Design the sill that closes the bottom of an air shower's door frame. The door's lower seal is bonded to it, and everyone who enters steps over it or on it.

Take the middle of the doorway on the floor's surface as datum, y up, z outward from the booth's face. The floor is flat sheet and carries the sill along its whole length. The jambs' stops stand 660 apart and reach from z = −45 to −75; the sill joins them. The stops are bent sheet, and their edges have an outside radius of 4.5.

The shut leaf's back is at z = −40. The seal strip needs a flat upright face at z = −45, from y = 8 to y = 17, and runs on over the stops at both ends. Keep the sill under 25 high, so that people do not trip.

A person with a load weighs up to 150 kg, or 1,472 N, possibly on one heel. It is wiped daily with 70% isopropanol. Two go into each booth, 600 a year.

Stock oblong tube does this job with one saw cut at each end. I take stainless 304, 30 x 20 x 1.5, cut to 660 and welded between the jambs' stops. Its 30 matches their depth, so the front face lies in line with theirs at z = −45. The stops' rounded edges leave a groove 4.5 wide at each end of that face. The seal strip crosses it, so it is filled with weld and ground flush.

The seal sets the height. Its strip reaches y = 17, and the tube's corner has a radius of 3, so 20 is the lowest tube of this kind whose face is still flat there. It also stays under the 25 allowed.

The floor supports the tube everywhere, so it does not bend as a beam. A heel 50 long that covers both upright walls puts 1,472/(2 x 1.5 x 50) = 9.8 MPa in them. The rounded upper edges are kind to shoes and easy to wipe.

The part in OpenSCAD (millimetres):

```openscad
// Threshold, drawn about the tube's own middle, which stands at y = 10, z = -60 from the datum on the floor.

$fn = 96;

WIDTH = 1200;
SLIM_COLUMN = 145;
FAN_COLUMN = 285;
DOORWAY = WIDTH - SLIM_COLUMN - FAN_COLUMN;
STOUT = 1.5;
FRAME_FACE = 33.5;
FRAME_DEEP = 75;
REBATE = 45;
STOP = 21.5;
REVEAL = DOORWAY / 2 - FRAME_FACE;
THRESHOLD = 20;

module rounded_rectangle(width, height, radius) {
    offset(r = radius)
        square([width - 2 * radius, height - 2 * radius], center = true);
}

module sill() {
    rotate([90, 0, 90])
        linear_extrude(height = 2 * (REVEAL - STOP), center = true)
            difference() {
                rounded_rectangle(THRESHOLD, FRAME_DEEP - REBATE, 2 * STOUT);
                rounded_rectangle(THRESHOLD - 2 * STOUT, FRAME_DEEP - REBATE - 2 * STOUT, STOUT);
            }
}

sill();
```
